Where a servo's lead leaves the housing, dust must stay out and the cable must not chafe on the edge. Sizes in mm, from the lead's centre and the wall's outer face.
- Lead: three round cores of 1.3, side by side, 3.9 x 1.3 in all. The seal is threaded on before the plug.
- Wall: 0.9 thick, with a notch of 4.9 x 2.2 and 0.7 corners. Two housing parts close on it, meeting 0.2 below the lead's centre.
- Inside: a pocket 6.6 wide and 1.8 deep behind the wall; its floor is 1.4 below the centre.
- Outside: up to 1.5 may stand out.
- The seal must stay put when the lead is tugged either way.
- Outdoor use, 0 to 40 °C. Yearly quantity 100,000.

Since the housing closes round the seal, it can be a plain spool with a neck in the wall and a flange on each side. The flanges take a tug in either direction. TPE is soft enough to seal and can be injection moulded in quantity.

The neck is 5.1 x 2.45 mm, larger than the notch. Closing the case takes 0.25 mm out of the 1.15 mm of material above and below the lead, about a fifth, and presses it onto the cores. The slot matches the lead's outline at 3.9 x 1.3 mm.

The outer flange, 5.4 x 2.8 mm, stands 0.9 mm out with a rounded edge and covers the notch. The inner one is wider, 6.4 mm, to resist an outward pull, and is 0.8 mm thick, so it fits in the pocket.

CAD program (CadQuery, mm):

```python
"""Grommet. The origin is on the wall's outer face, 2.4 below the lead's centre; +x points into the housing."""

import cadquery as cq

WALL = 0.9
RIB = 0.8
WIRE_D, LEAD_Z = 1.3, 2.4
GROMMET_FLANGE, GROMMET_PROUD, GROMMET_R = (5.4, 2.8), 0.9, 0.7
GROMMET_NECK, GROMMET_INNER_WIDTH = (5.1, 2.45), 6.4


def grommet_section(x, size):
    """A rounded section of the grommet, square to the lead."""
    section = cq.Sketch().rect(*size).vertices().fillet(GROMMET_R)
    return cq.Workplane("YZ", origin=(x, 0, LEAD_Z)).placeSketch(section)


grommet = (
    grommet_section(0, GROMMET_FLANGE)
    .extrude(-GROMMET_PROUD)
    .faces("<X")
    .edges()
    .fillet(0.2)
)
# Neck and inner flange
grommet = grommet.union(grommet_section(0, GROMMET_NECK).extrude(WALL))
grommet = grommet.union(
    grommet_section(WALL, (GROMMET_INNER_WIDTH, GROMMET_FLANGE[1])).extrude(RIB)
)
slot = (
    cq.Workplane("YZ", origin=(0, 0, LEAD_Z))
    .slot2D(3 * WIRE_D, WIRE_D)
    .extrude(2 * WALL, both=True)
)

result = grommet.cut(slot)
```
